Each landing leg of a drone is a tube that must be held between the body's two plates, 30 mm apart. Design that holder; 300 a year.

Take the origin on the lower plate's upper face, midway between its two screws, x outboard.
- Both plates: M3 screws at (0, ±6.5). Lower plate: also 2.5 mm dowel holes at (5.5, ±8).
- Leg tube: laminate, 18 mm outside. Its axis crosses the lower plate's upper face at x = 18.8 and leans outward by 16.2 degrees on its way down. Its square-cut upper end is centred 23.6 mm up. A 2 mm dowel hole lies in its +y side, 12 mm from that end.
- Neighbouring panels leave 23 mm of width. Nuts stand 8 mm inboard of the screws.

In a hard landing the skid pushes up with 106 N, 73 mm outboard of the tube's entry. Rain and wet grass are normal.

The landing bends the tube's root with 106 N x 73 mm = 7.7 N m. A long, close socket has to pass this into both plates, so I mill it from 6061 aluminium, anodised against the wet.

The socket follows the lean, 18.2 mm in diameter for a bonded fit, and grips about 24 mm of tube. It ends blind, so the tube's end seats against metal. A bevelled mouth eases the tube in, and a pressed 2 mm dowel secures it.

The outside is a 22 mm wide rounded form along the same axis. That leaves 1.9 mm of wall beside the tube and still passes between the panels. Outline and socket are cut in one tilted set-up; top, bottom and back are then cut square to the plates.

The back stands 4.5 mm behind the screws, clear of the nuts. M3 threads at both ends clamp the bracket between the plates, and two dowels in the lower one set the leg's direction.

CAD program (build123d, mm):

```python
"""Leg bracket."""

import math
from build123d import *

PITCH = {2: 0.4, 2.5: 0.45, 3: 0.5, 4: 0.7, 6: 1}
TAP_DEPTH = 6.5
LEAD_IN = 0.5
BOND = 0.2
DOWEL_D = 2
PLATE_DOWEL_D = 2.5
DOWEL_GRIP = 0.02
DOWEL_SEAT = 4.5
DOWEL_TIGHT = DOWEL_D - DOWEL_GRIP
BELLY = 261
BOTTOM_T = 2
BLOCK_H = 30
FLOOR = BELLY + BOTTOM_T
BLOCK_DOWEL = (68.5, 56.5)
LEG_SPLAY = 16.2
SKID_X = 92
BRACKET_W, BRACKET_BACK, BRACKET_SCREW_Y = 22, 4.5, 6.5
STRUT_D, STRUT_FROM, STRUT_L = 18, 10, 277
CAP_D = 22
STRUT_DOWEL_IN = 12
BRACKET_DOWEL = (5.5, 8)
DOWN = (Align.CENTER, Align.CENTER, Align.MAX)
SIDES = (1, -1)
FLIP = Rot(180, 0, 0)
TO_REAR = Rot(-90, 0, 0)
STRUT_IN_LEG = Pos(SKID_X, 0, CAP_D / 2) * Rot(0, -LEG_SPLAY, 0)
STRUT_IN_BRACKET = Pos(0, 0, -FLOOR) * STRUT_IN_LEG
BRACKET_HOLES = [(0, s * BRACKET_SCREW_Y) for s in SIDES]
BLOCK_DOWELS, BRACKET_DOWELS = ([Pos(p) * FLIP for p in points] for points in ((BLOCK_DOWEL, BLOCK_DOWEL[::-1]), [(BRACKET_DOWEL[0], s * BRACKET_DOWEL[1]) for s in SIDES]))
STRUT_DOWEL = Pos(0, BRACKET_W / 2, STRUT_FROM + STRUT_L - STRUT_DOWEL_IN) * TO_REAR


def bore(d, depth):
    """A flat-bottomed hole, down from each current location."""
    Cylinder(d / 2, depth, align=DOWN, mode=Mode.SUBTRACT)


def tapped(d, depth):
    """A blind thread, drilled three pitches deeper."""
    bore(d, depth)
    bore(d - PITCH[d], depth + 3 * PITCH[d])


STRUT_TOP, LEAN = STRUT_IN_BRACKET * Pos(0, 0, STRUT_FROM + STRUT_L), math.radians(LEG_SPLAY)
STRUT_MOUTH = (SKID_X - (FLOOR - CAP_D / 2) * math.tan(LEAN), 0)

with BuildPart() as bracket:
    with BuildSketch(Plane(STRUT_TOP * Pos(0, 0, BLOCK_H / 2))):
        with Locations((-BLOCK_H / 2, 0)):
            SlotCenterToCenter(BLOCK_H, BRACKET_W)
    extrude(amount=-2 * BLOCK_H)
    with BuildSketch(), Locations((-BRACKET_BACK, 0)):
        Rectangle(2 * BLOCK_H, 2 * BRACKET_W, align=(Align.MIN, Align.CENTER))
    extrude(amount=BLOCK_H, mode=Mode.INTERSECT)
    fillet(bracket.edges().filter_by(Axis.Z), 2)
    with Locations(STRUT_TOP):
        bore(STRUT_D + BOND, 2 * BLOCK_H)
    for z in (0, 3 * LEAD_IN):  # the lead-in
        with BuildSketch(Plane.XY.offset(z)), Locations(STRUT_MOUTH):
            Ellipse((STRUT_D + BOND) / 2 / math.cos(LEAN) + LEAD_IN - z, (STRUT_D + BOND) / 2 + LEAD_IN - z)
    loft(mode=Mode.SUBTRACT)
    with Locations(*BRACKET_DOWELS):
        bore(PLATE_DOWEL_D - DOWEL_GRIP, DOWEL_SEAT)
    with Locations(STRUT_IN_BRACKET * STRUT_DOWEL):
        bore(DOWEL_TIGHT, DOWEL_SEAT)
    with Locations(*[Pos(x, y, BLOCK_H) for x, y in BRACKET_HOLES], *[Pos(p) * FLIP for p in BRACKET_HOLES]):
        tapped(3, TAP_DEPTH)

result = bracket.part
```
